If an actuator retracts too far, the turning tip of its screw runs at a rubber-like pad in the rod end. Something must stand between them, take the rubbing and pass the push on.

The pad is 13 mm across and stands 8 mm proud of the rod end's rear face, our datum. Its 4 mm stem sits in a blind hole, 10 mm across and 7 mm deep. A 6.7 mm bore runs through pad and stem. At the end of the normal stroke the screw's tip, 9 mm across, is 11.5 mm behind the datum, and 1 mm must stay free. All this happens inside a tube of 16 mm bore.

The pad may be squeezed by 3 mm; after that the stop must be solid. Contact can come at 1,750 rpm or more. Grease is present. 400 a year.

A steel tip turning against elastomer would tear it, so the striker is a hard, flat-headed pin. It is turned from 42CrMo4 and hardened, as the screw's tip may still be turning fast when it lands.

The head is 14 mm across: it covers the whole pad and has 1 mm of room in the tube. At 2.5 mm thick it leaves the 1 mm gap to the tip.

The 7 mm shank is held by the pad's 6.7 mm bore, so no other fastening is needed. It is 12 mm long, as long as pad and stem together, and ends 3 mm short of the hole's floor. When the pad has given 3 mm the shank meets that floor, and steel takes over before the pad is crushed.

CAD program (CadQuery, mm):

```python
"""Striker. Takes the turning tip of the screw, and passes its push on to the pad in the rod end.

Z = 0 is under the head, on the pad's rear face, 8 mm behind the rod end's rear face; Z runs forward, into the rod end.
"""

import cadquery as cq

EDGE = 0.5  # edge break and lead-in
SMALL_EDGE = 0.3
PAD_T = 8
PAD_STEM_L = 4
STRIKER_D, STRIKER_T, STRIKER_SHANK = 14, 2.5, 7

striker = (
    cq.Workplane("XY", origin=(0, 0, -STRIKER_T))
    .circle(STRIKER_D / 2)
    .extrude(STRIKER_T)
    .faces(">Z")
    .workplane()
    .circle(STRIKER_SHANK / 2)
    .extrude(PAD_T + PAD_STEM_L)
    .faces("<Z")
    .edges()
    .chamfer(EDGE)
    .faces("+Z")
    .edges()
    .chamfer(SMALL_EDGE)
)

result = striker
```
